A wooden grip turns freely on the 4 mm steel pin of a winding crank and must not come off when somebody pulls the crank from its shaft by the grip, say with 50 N. Measured along the pin from the arm's centre line, the bend ends at 6.0 and the pin at 44.5; the grip has a 6.5 recess at each end, with floors at 9.8 and 40.5, and a 4.5 bore between them. One such part sits in each recess, which makes 120 a year, and neither may rub the hand.

The inner recess leaves only 3.8 between the bend and its floor, so a collar 3.5 long fits there and also in the outer one. The two face the recess floors with 0.2 to spare at each end, and the grip turns between them.

An outside diameter of 6 clears the 6.5 recess and overlaps the 4.5 bore by 0.75 all round. That ledge holds the grip.

There is no room for a set screw in a wall of 1 mm. The bore is 4.05, a slip fit for retaining compound. A pull of 50 N on π × 4 × 3.5 = 44 mm² is 1.1 MPa, which such a bond holds easily.

I turn it from free-cutting brass bar and round one outer edge by 0.6. Both collars go on with the square end toward the recess floor, for at the round end only 3 − 0.6 − 2.25 = 0.15 of the ledge is flat. The outer one, which takes the pull, is drawn so in the assembly; the inner one is drawn with its round end toward the floor and must be turned about there.

CAD program (CadQuery, mm):

```python
"""Grip collar. z runs along the pin from the collar's square end, which faces the recess floor, not from the arm's centre line."""

import cadquery as cq

RUN = 0.05
CRANK_D = 4
COLLAR_D = 6
COLLAR_L = 3.5
ROUNDING = 0.6

# set with retaining compound
result = (
    cq.Workplane("XY")
    .circle(COLLAR_D / 2)
    .extrude(COLLAR_L)
    .edges(">Z")
    .fillet(ROUNDING)
    .faces("<Z")
    .workplane()
    .hole(CRANK_D + RUN)
)
```
